Each wheel of a 105 kg skid-steered vehicle turns on its own stub axle. Measured from the frame's outer face, two bearings of 20 mm bore are centred 17 and 140 mm inboard, and their inner rings fill 4 to 35 and 127 to 158. Between them sit one or two belt pulleys of 20 mm bore, their belts centred on 63 and 94, with 6 mm keys, which fill 38 to 70 and 87 to 119, already in place when the axle is pushed through from outside. The wheel hub fills 39 to 92 mm outboard, has a 17 mm bore and a 5 mm keyway, and is drawn inward by an M8 bolt in the axle's end. At worst the wheel carries 515 N at 51 mm outboard, with 360 N sideways at the ground, 130 mm below, and 36 N m of torque. Road water and disinfectant reach the outer end. We need 20 a year.

Water at the outer end calls for stainless, and 303 turns well. Stress is worst just outside the step down to the hub's bore: 360 x 0.13 + 515 x 0.012 = 53 N m on a 17 mm section that the hub's keyway cuts to about 390 mm³ gives 136 MPa. The 36 N m of torque adds 41 MPa of shear on about 870 mm³, which makes √(136² + 3 x 41²) = 153 MPa together, just under two thirds of 303's yield of about 240 MPa.

That step is also the stop that the hub is clamped against. The bending reverses with every turn of the wheel, and a fatigue crack would start at a sharp inner corner, so the corner has a radius of 0.4 mm, which the 0.5 mm chamfer at the mouth of the hub's bore clears. The 17 mm seat ends 1 mm short of the hub's outer face, so the bolt pulls on the hub and not on the axle's end. Its M8 thread is 20 mm deep. The hub's 28 mm key lies 3 mm clear of the step.

The pulleys' keyway, 6 wide and 3.5 deep, runs 124 mm and is open at the inner end, so that the axle slides over keys that already sit in the pulleys. It stops just short of the outer bearing's ring, so the section stays whole where the bending moment is greatest. The 20 mm length is ground to 19.99 for the bearings, after turning and milling.

The part in CadQuery (millimetres):

```python
"""Axle."""

import cadquery as cq

TRACK = 610
WEB_Z = -3
HUB_FLANGE_T = 9
HUB_BORE = 17
HUB_IN = HUB_FLANGE_T - WEB_Z
CHASSIS_W = 508
AXLE_D, AXLE_L, AXLE_IN, AXLE_TAP = 19.99, 251, 160, 20
SEAT_D, AXLE_SHOULDER = HUB_BORE - 0.02, HUB_IN - (TRACK - CHASSIS_W) / 2  # the hub's seat and the shoulder that it is clamped against
SHOULDER_R = 0.4  # against fatigue; the 0.5 chamfer of the hub's bore clears it
HUB_KEY_W, HUB_KEY_L, SEAT_KEYWAY_DEEP = 5, 28, 3  # DIN 6885
HUB_KEY_Z = AXLE_SHOULDER - 3 - HUB_KEY_L
KEY_W = 6
KEYWAY_DEEP = 3.5
KEYWAY_L = 124
THREAD = {3: (0.5, 2.5), 4: (0.7, 3.3), 5: (0.8, 4.2), 6: (1, 5), 8: (1.25, 6.8)}  # pitch and core drill


def tap(d, z, depth):
    """Blind tapped hole upwards from z, drilled three pitches deeper."""
    pitch, core = THREAD[d]
    floor = depth + 3 * pitch
    return (
        cq.Workplane("XZ", origin=(0, 0, z))
        .polyline([(0, 0), (d / 2, 0), (d / 2, depth), (core / 2, depth), (core / 2, floor), (0, floor + 0.3 * core)])
        .close()
        .revolve(360, (0, 0, 0), (0, 1, 0))
    )


out = AXLE_IN - AXLE_L
axle = (
    cq.Workplane("XY", origin=(0, 0, AXLE_SHOULDER))
    .circle(AXLE_D / 2)
    .extrude(AXLE_IN - AXLE_SHOULDER)
    .union(cq.Workplane("XY", origin=(0, 0, out)).circle(SEAT_D / 2).extrude(AXLE_SHOULDER - out))
    .edges("%CIRCLE")
    .edges(cq.selectors.RadiusNthSelector(0))
    .edges(">Z")
    .fillet(SHOULDER_R)  # the step's inner corner
    .faces("<Z or >Z")
    .edges()
    .chamfer(1)
)
seat_keyway = (
    cq.Workplane("YZ")
    .workplane(offset=SEAT_D / 2 - SEAT_KEYWAY_DEEP)
    .center(0, HUB_KEY_Z + HUB_KEY_L / 2)
    .slot2D(HUB_KEY_L + 0.2, HUB_KEY_W, 90)
    .extrude(SEAT_KEYWAY_DEEP)
)
keyway = (  # open at the inner end, so that the axle slides over the keys
    cq.Workplane("YZ")
    .workplane(offset=AXLE_D / 2 - KEYWAY_DEEP)
    .center(0, AXLE_IN)
    .slot2D(2 * KEYWAY_L, KEY_W, 90)
    .extrude(KEYWAY_DEEP)
)

result = axle.cut(seat_keyway).cut(keyway).cut(tap(8, out, AXLE_TAP))
```
